A drone is switched on from underneath, by a finger pressing up. I need the button between finger and switch. Heights are from the craft's middle plane, z up, in mm.

The belly's outer face is at z −9.5. A guide in it has a round hole, 4.4 across at its top, z −5.6, narrowing to 4.3 at the outer face. The switch hangs from a circuit board whose underside is at z −1.4. Its plunger ends at z −3.0, is 1.5 across and needs 0.15 of travel. The button goes in from above before the board and belly are joined. It must never hold the switch closed, whatever the tolerances, and must not fall out. Finger force is a few newtons. 50,000 a year.

The stack from belly to switch has several mouldings in it, so the button gets play: its tip ends at z −3.5, 0.5 mm short of the plunger. Full travel is then 0.65 mm. Its own weight brings it back down over the play.

It is a solid round ABS pin, injection moulded, with the parting at the flange. The shaft is 4 mm across at the flange and slightly thinner below, so it slides in the narrowing hole. It stands 3 mm out of the belly, and still more than 2 mm when fully pressed, so the finger doesn't bottom out first.

A flange 5.8 mm across and 1 mm thick rests on the guide's top and keeps it from falling out. Above it a stem of about 2.5 mm meets the plunger, wide enough to cover its 1.5 mm end if the two are off centre.

The part in FreeCAD (millimetres):

```python
"""Power button."""

import FreeCAD as App
import Part
from FreeCAD import Vector

BOARD_T = 1
BOARD_TOP = -0.4
BOARD_Z = BOARD_TOP - BOARD_T
SWITCH_H = 1.6
BUTTON_D, BUTTON_OUT, BUTTON_PLAY, SLEEVE_TOP = 4, 3, 0.5, -5.6  # the play keeps the switch open at any tolerance
FLOOR_Z = -9.5

r, face, tip = BUTTON_D / 2, FLOOR_Z - BUTTON_OUT, BOARD_Z - SWITCH_H - BUTTON_PLAY
points = [(0, face), (r - 0.5, face), (r - 0.1, face + 0.4), (r, SLEEVE_TOP), (r + 0.9, SLEEVE_TOP), (r + 0.9, SLEEVE_TOP + 1), (1.3, SLEEVE_TOP + 1), (1.2, tip), (0, tip), (0, face)]
profile = Part.Face(Part.makePolygon([Vector(x, 0, z) for x, z in points]))
button = profile.revolve(Vector(0, 0, 0), Vector(0, 0, 1), 360)

result = button
Part.show(result)
```
